- Job: the bed of a small linear stage. It holds guide rail, motor bracket and end support in line, and bolts to the customer's plate.
- Datum: the motor end, the centreline, and the plane on which all three stand.
- Rail: 12 wide, from 8 to 162 mm. Six M3 screws at 25 pitch, the first at 17, reach 4.5 below it.
- Bracket foot: 28 wide, 0 to 10 mm, notched over the rail's end. M3 screws from below at 4 mm, 4 either side.
- Support foot: 28 wide, 157 to 163 mm, notched over the rail's other end. M3 screws from below at 160 mm, 10 either side.
- Customer's plate: M3 threads in two rows 20 apart, 25 pitch, six pairs from 17 mm. Cap heads are 3 high.
- The guide block passes 3 mm above the plane.
- Load: 82.5 N along the screw, 22 above the plane, and 62.5 N down.
- Mass up to 80 g. 2,000 a year.

Three pieces must share one plane and one direction, so one cutter should make all their seats in one go. I mill a groove 12.06 wide and 1 deep for the rail, and a step at each end at the same depth. The steps' shoulders square both feet to the rail.

The material is 6061-T6 flat bar, faced to 6 mm, about 63 g; steel would be near 180 g. It is anodised after milling.

Under the groove 5 mm remain, so the rail screws get 4.5 mm of thread. The customer's screws sit in counterbores 2 deep. Their heads end 2 above the plane, 1 below the guide block.

The foot screws come from below, with heads sunk 3.3 to clear the customer's plate. The support's screws are only 3 mm from the end, where a 6 mm counterbore would just touch the edge and leave a feather of metal. I run those two out as open slots.

The model, in build123d:

```python
"""Base. y runs from the motor end, x = 0 is the centreline and z = 0 the underside; the plane on which all three pieces stand is z = 5."""

from build123d import *

CLEARANCE = {2: 2.4, 2.5: 2.9, 3: 3.4}  # ISO 273 medium
MOUTH = 0.15  # chamfer on tapped holes and counterbores
M3_SINK_D, M3_SINK = 6, 3.3  # counterbore for an ISO 4762 M3 head
WIDTH = 28
BASE_T = 6
BRACKET_T = 10
SCREW_L = 147
SUPPORT_T = 6
SUPPORT_Y = BRACKET_T + SCREW_L
BASE_L = SUPPORT_Y + SUPPORT_T
ROWS = 20  # between the two rows of holes
HOLE_PITCH, HOLE_FIRST, HOLE_COUNT = 25, 17, 6  # base and rail
HOLE_YS = [HOLE_FIRST + HOLE_PITCH * k for k in range(HOLE_COUNT)]
BASE_SINK = 2
BED = 1  # rail, bracket and support stand this far down in the base, on one plane and against its shoulders
BED_Z = BASE_T - BED
RAIL_W = 12
RAIL_PLAY = 0.03  # a side, in the base's groove and in the notches that key bracket and support to the rail
NOTCH_W = RAIL_W + 2 * RAIL_PLAY
BRACKET_FEET = [(-4, 4), (4, 4)]  # x, y of its screws
SUPPORT_FEET = [(side * ROWS / 2, SUPPORT_T / 2) for side in (-1, 1)]


def turned(*profile):
    """A solid of revolution about z through (r, z) corners."""
    with BuildPart() as solid:
        with BuildSketch(Plane.XZ):
            with BuildLine():
                Polyline(*profile, close=True)
            make_face()
        revolve(axis=Axis.Z)
    return solid.part


def plain_hole(d, depth, mouth=MOUTH):
    return turned((0, 0), (d / 2 + mouth, 0), (d / 2, -mouth), (d / 2, -depth), (0, -depth))


def counterbore(sink, depth):
    """Clearance hole and head room for an M3 cap screw, down from z = 0."""
    r, head = CLEARANCE[3] / 2, M3_SINK_D / 2
    return turned((0, 0), (head + MOUTH, 0), (head, -MOUTH), (head, -sink), (r, -sink), (r, -depth), (0, -depth))


def facing(origin, normal):
    """A place on a face, with z along its outward normal."""
    return Plane(origin=origin, z_dir=normal).location


with BuildPart() as base:
    Box(WIDTH, BASE_L, BASE_T, align=(Align.CENTER, Align.MIN, Align.MIN))
    with BuildSketch(Plane.XY.offset(BED_Z)):  # the rail's groove, and a step at each end that squares bracket and support to it
        Rectangle(WIDTH, BASE_L, align=(Align.CENTER, Align.MIN))
        with Locations((0, BRACKET_T)):
            Rectangle(WIDTH, SCREW_L, align=(Align.CENTER, Align.MIN), mode=Mode.SUBTRACT)
        Rectangle(NOTCH_W, BASE_L, align=(Align.CENTER, Align.MIN))
    extrude(amount=BED, mode=Mode.SUBTRACT)
    with Locations(*[(0, y, BED_Z) for y in HOLE_YS]):
        add(plain_hole(3, BED_Z), mode=Mode.SUBTRACT)  # M3 for the rail
    with Locations(*[(0, y, BASE_T) for y in HOLE_YS]), GridLocations(ROWS, 1, 2, 1):
        add(counterbore(BASE_SINK, BASE_T), mode=Mode.SUBTRACT)
    with Locations(*[facing((x, y, 0), (0, 0, -1)) for x, y in BRACKET_FEET]):
        add(counterbore(M3_SINK, BASE_T), mode=Mode.SUBTRACT)
    with Locations(*[(x, SUPPORT_Y + y, BED_Z) for x, y in SUPPORT_FEET]):
        Hole(CLEARANCE[3] / 2)
    with BuildSketch():  # the support's screw heads lie in slots that open to the end
        with Locations(*[(x, SUPPORT_Y + y + M3_SINK_D / 2) for x, y in SUPPORT_FEET]):
            SlotCenterToCenter(M3_SINK_D, M3_SINK_D, rotation=90)
    extrude(amount=M3_SINK, mode=Mode.SUBTRACT)

result = base.part
```
